Seen from outside, the floor of a robot's scanner slot is a drilled steel deck, 472 mm across. It needs a dark, dull covering that hides the deck and stays at least 20 mm below the laser beam, which runs 31 mm above the deck. From the deck's centre, x to the rear, these stand on the deck: the scanner, 72 mm across, at (-165, 0); a cable duct, 44 mm, at (195, 0); a 12 mm pipe at (16, 107); and four hexagon pillars, 15 mm over corners, at (±75, ±142). Two sensor brackets, 40 mm wide, reach in from the edge at x = 0 to y = ±205. Pairs of 9.5 mm screw heads lie at radii 217 and 227, at 57 degrees either side of front and rear. M3 threads are ready at (±130, ±90). Yearly need: 300.

Nothing loads this piece, so it is a flat disc of matt black ABS, 2 mm thick, cut from sheet and needing no tool. Its top lies 29 mm under the beam. It has the deck's full 472 mm diameter, so no rim of steel shows.

Round holes leave 1 mm all round scanner, duct and pipe, and 1.5 mm at the pillars' corners. Such gaps hide well and still let the sheet drop into place. The openings for the brackets and for the pairs of screw heads run out through the edge: the brackets cross it, and closed holes round the heads would leave a thin strip that breaks. The head slots are 14 mm wide.

The narrowest closed rim is behind the duct: 236 - 195 - 23 = 18 mm. Four 3.4 mm holes take the M3 screws.

The model, in CadQuery:

```python
"""Slot liner."""

import cadquery as cq

SHELL_SCREW_ANGLE = 57  # either side of front and rear
SIDE_SONAR_Y = 241
GUIDE_Y = 142
DECK_R = 236
LINER_T = 2
POST_SCREW_R = (217, 227)
SLOT_POST_X = 75
DUCT_X = 195
DUCT_D = 44
LIDAR_X = -165
LIDAR_D = 72
LINER_SCREW = (130, 90)
SONAR_BRACKET = (40, 36, 42, 2)  # width, foot, drop, thickness
OUTLET_AT = (16, 107)
SPILL_D = 12
CLEAR = {3: 3.4, 4: 4.5, 5: 5.5, 6: 6.6}  # clearance holes


def four(x, y, about=(0, 0)):
    return [(about[0] + i * x, about[1] + j * y) for i in (-1, 1) for j in (-1, 1)]


SIDES = (-1, 1)  # left, right
POST_ANGLES = [q + s * SHELL_SCREW_ANGLE for q in (0, 180) for s in SIDES]
SLOT_POSTS = four(SLOT_POST_X, GUIDE_Y)

liner = cq.Workplane("XY").circle(DECK_R).extrude(LINER_T)

liner = liner.cut(
    cq.Workplane("XY")
    .pushPoints([(0, s * SIDE_SONAR_Y) for s in SIDES])
    .rect(SONAR_BRACKET[0] + 4, 2 * SONAR_BRACKET[1] + 4)
    .extrude(LINER_T)
    .edges("|Z")
    .fillet(3)
)

for a in POST_ANGLES:
    liner = liner.cut(
        cq.Workplane("XY")
        .center(DECK_R, 0)
        .slot2D(2 * (DECK_R - POST_SCREW_R[0] + 7), 14)
        .extrude(LINER_T)
        .rotate((0, 0, 0), (0, 0, 1), a)
    )

for points, d in (
    (SLOT_POSTS, 18),
    ([(LIDAR_X, 0)], LIDAR_D + 2),
    ([(DUCT_X, 0)], DUCT_D + 2),
    ([OUTLET_AT], SPILL_D + 2),
    (four(*LINER_SCREW), CLEAR[3]),
):
    liner = liner.cut(cq.Workplane("XY").pushPoints(points).circle(d / 2).extrude(LINER_T))

result = liner
```
